- Carries the nose wheel of a 7.7 kg robotic mower, lets it swivel endlessly, and signals when the nose is lifted.
- Datum: ground, on the swivel axis; mm.
- Lower bush: bore 8.2, from 85.5 to 96. Upper bush: blind bore 8.2, from 108 to its floor at 122, which carries the nose.
- Wheel: radius 32, 34 wide over its two bearings of bore 8, centred 22 behind the axis.
- Lifted, the caster must fall 8 and stop there.
- A magnet, 4 × 5, rides in the upper end for a sensor above the bush.
- The cutter's guard begins 65 from the swivel axis.
- Loads: about 20 N on the nose; 156 N backward at the wheel's centre when the mower stalls against a root.
- Wet grass, grit; 20,000 a year.

One bent rod replaces a welded fork: 8 mm stainless 304 with three right-angled bends of radius 12. It holds the wheel from one side, so grass has fewer corners to wrap round.

The crank runs at height 72.5 and clears the wheel's top by 4.5. The side leg stands 37 out, so the bend ends before the bearing's retaining pin.

The stall load decides the diameter. At the lower bush, with the nose's weight, (156 × 54 + 20 × 22) / 50.3 = 176 MPa. Annealed 304 yields near 205.

Three drilled holes take 3 mm cross pins. One, at 105.5, lands on the lower bush after a fall of 8. The other two trap the wheel's bearings. The first hole lies in the neutral plane of the stall load. At the wheel's inner pin, that load bends the pierced rod with about 130 MPa.

The magnet lies 0.3 below the rod's end, so steel and not magnet bears on the bush.

The part in FreeCAD (millimetres):

```python
"""Caster spindle."""

import FreeCAD as App
import Part
from FreeCAD import Vector
from math import radians, tan

CASTER_R = 32
CASTER_HALF = 17
TRAIL = 22
CRANK_Y = 37
ROD_D = 8
ROD_BEND = 12
ROD_TOP = 122
CRANK_Z = 72.5
ROD_END = -24
CASTER_DROP, CASTER_MAGNET, MAGNET_SINK = 8, (4, 5), 0.3
BUSH_TOP = 96
CROSS_PIN = (3, 12)
DROP_PIN_Z, ROLLER_PIN_Y = BUSH_TOP + CASTER_DROP + CROSS_PIN[0] / 2, CASTER_HALF + CROSS_PIN[0] / 2 + 0.05


def turned(profile):
    """A profile of (radius, z), revolved about z."""
    points = [Vector(x, 0, z) for x, z in profile]
    face = Part.Face(Part.makePolygon(points + points[:1]))
    return face.revolve(Vector(0, 0, 0), Vector(0, 0, 1), 360)


def spindle_corners():
    return [
        Vector(0, 0, ROD_TOP),
        Vector(0, 0, CRANK_Z),
        Vector(-TRAIL, CRANK_Y, CRANK_Z),
        Vector(-TRAIL, CRANK_Y, CASTER_R),
        Vector(-TRAIL, ROD_END, CASTER_R),
    ]


def bent_path(corners, radius):
    """A wire through the corners, each a right angle rounded to the radius."""
    edges = []
    start = corners[0]
    for before, corner, after in zip(corners, corners[1:], corners[2:]):
        a = corner + (before - corner).normalize() * radius
        b = corner + (after - corner).normalize() * radius
        centre = a + b - corner
        middle = centre + (corner - centre).normalize() * radius
        edges.append(Part.LineSegment(start, a).toShape())
        edges.append(Part.Arc(a, middle, b).toShape())
        start = b
    edges.append(Part.LineSegment(start, corners[-1]).toShape())
    return Part.Wire(edges)


# centre and direction of each pin hole
CROSS_PINS = [
    (Vector(0, 0, DROP_PIN_Z), Vector(0, 1, 0)),
    *((Vector(-TRAIL, side * ROLLER_PIN_Y, CASTER_R), Vector(1, 0, 0)) for side in (1, -1)),
]

d, long = CASTER_MAGNET
corners = spindle_corners()
section = Part.Wire([Part.Circle(corners[0], Vector(0, 0, 1), ROD_D / 2).toShape()])
spindle = bent_path(corners, ROD_BEND).makePipeShell([section], True, False)

rims = [
    e for e in spindle.Edges
    if min(e.CenterOfMass.distanceToPoint(end) for end in (corners[0], corners[-1])) < 0.01
]
spindle = spindle.makeChamfer(0.5, rims)

for centre, direction in CROSS_PINS:
    spindle = spindle.cut(Part.makeCylinder(CROSS_PIN[0] / 2, 2 * ROD_D, centre - direction * ROD_D, direction))

floor, r = ROD_TOP - MAGNET_SINK - long, d / 2 + 0.05
spindle = spindle.cut(turned([(0, ROD_TOP), (r, ROD_TOP), (r, floor), (0, floor - r * tan(radians(31)))]))

result = spindle
Part.show(result)
```
